A robot's dust bin is emptied through its floor by suction from a dock. A flap must keep that port shut at all other times. Sizes are from the centre of the port's recess, y rearward.

1. The recess in the bin's underside is 48 x 24 mm and 2 mm deep. Its roof is 2 mm thick.
2. The opening in the roof is 42 x 14 mm, centred at y = +3.
3. Two holes of 3 mm pass through the roof at x = ±12, y = -7.7. The space above them is free.
4. The flap must not project below the bin.
5. It stays shut under a full bin, about 0.1 kPa of dust, and seals when the robot's own fan draws 3 kPa above it.
6. It opens downward before the dock's suction reaches 0.5 kPa. There are 17 mm free below the bin.
7. Make 60,000 a year; no separate spring or hinge is wanted.

One piece of rubber can be flap, hinge and spring together. I press it in silicone of 70 Shore A, as a plate of 46 x 22.6 mm and 1.9 mm thick that lies inside the 2 mm recess. It overlaps the opening by 2 mm at the sides and 1.3 mm at the free edge.

A flat plate would sag under the dust. So the free part, 16.5 mm long, is moulded rising 0.9 mm toward its edge, and the roof bends it flat. With a modulus of about 5 MPa, a narrow strip pressed over its whole length would just lift off at 8·5·1.9³·0.9/(12·16.5⁴), near 0.28 kPa. But the pressure acts only through the opening, which gives 73% of that bending, and a rubber plate this wide is up to a third stiffer than a strip: 0.28·1.33/0.73, near 0.5 kPa. That is well above the dust's 0.1, but leaves no margin below the dock's 0.5. The studs hold the root less firmly than the sum assumes, so the flap may lift earlier; this is to be tested. If it lifts too late, a rise of 0.6 mm instead of 0.9 brings the figure down to 0.34 kPa.

Two studs of 3.1 mm are pulled through the holes. Their barbs are 4.3 mm wide and sit 1.7 mm up on a 2 mm roof, so the stretched studs draw the root tight. A cone alone would leave nothing to pull by: when it meets the hole's edge, its tip is still 0.9 mm below the roof's upper face. So each tip runs on into a tail 2 mm thick and 10 mm long, of which 9.1 mm then stands above the roof. The stud is wetted with soapy water and pulled by its tail, which is cut off once the barb is through.

CAD program (FreeCAD, mm):

```python
"""Emptying flap. Its own spring keeps it shut under a full bin, and the dock's suction draws it open. Two barbed studs are pulled through the port's roof by their tails.
Drawn in its place in the robot: the centre of the port's recess is at x = 0, y = 142, and the bin's underside at z = 20."""

import FreeCAD as App
import Part
from FreeCAD import Vector

WALL = 2
SKIRT_Z = 20
PORT_Y = 142
PORT = (48, 24)
PORT_ROOF = 22
FLAP_STUDS, FLAP_ROOT = [(12, PORT_Y - 7.7), (-12, PORT_Y - 7.7)], PORT_Y - 5.2
FLAP_T, FLAP_SET, FLAP_GRIP = 1.9, 0.9, 0.3  # 70 Shore A; its free edge is moulded so far beyond its seat, and its studs so much short
FLAP_TAIL = 10  # a stud is pulled by it, and it is cut off once the barb is through


def oblong(x, y, w, h, r, start, end):
    """An upright block centred on (x, y), with round corners."""
    block = Part.makeBox(w, h, end - start, Vector(x - w / 2, y - h / 2, start))
    corners = [e for e in block.Edges if e.BoundBox.ZLength > (end - start) / 2]
    return block.makeFillet(r, corners)


def stud(x, y):
    neck = Part.makeCylinder(1.55, barb - PORT_ROOF, Vector(x, y, PORT_ROOF))
    rim = Part.makeCylinder(2.15, 0.4, Vector(x, y, barb))
    tip = Part.makeCone(2.15, 1, 2.6, Vector(x, y, barb + 0.4))
    tail = Part.makeCylinder(1, FLAP_TAIL, Vector(x, y, barb + 3))
    return neck.multiFuse([rim, tip, tail])


barb, length = PORT_ROOF + WALL - FLAP_GRIP, PORT[1] - 1.4
seat = [(PORT_Y - length / 2, PORT_ROOF), (FLAP_ROOT, PORT_ROOF), (PORT_Y + length / 2, PORT_ROOF + FLAP_SET)]
section = [*seat, *((y, z - FLAP_T) for y, z in seat[::-1])]
points = [Vector(-PORT[0] / 2, y, z) for y, z in section]
sheet = Part.Face(Part.makePolygon(points + points[:1])).extrude(Vector(PORT[0], 0, 0))

flap = oblong(0, PORT_Y, PORT[0] - 2, length, 2, SKIRT_Z, PORT_ROOF + WALL).common(sheet)
flap = flap.multiFuse([stud(x, y) for x, y in FLAP_STUDS]).removeSplitter()

result = flap
Part.show(result)
```
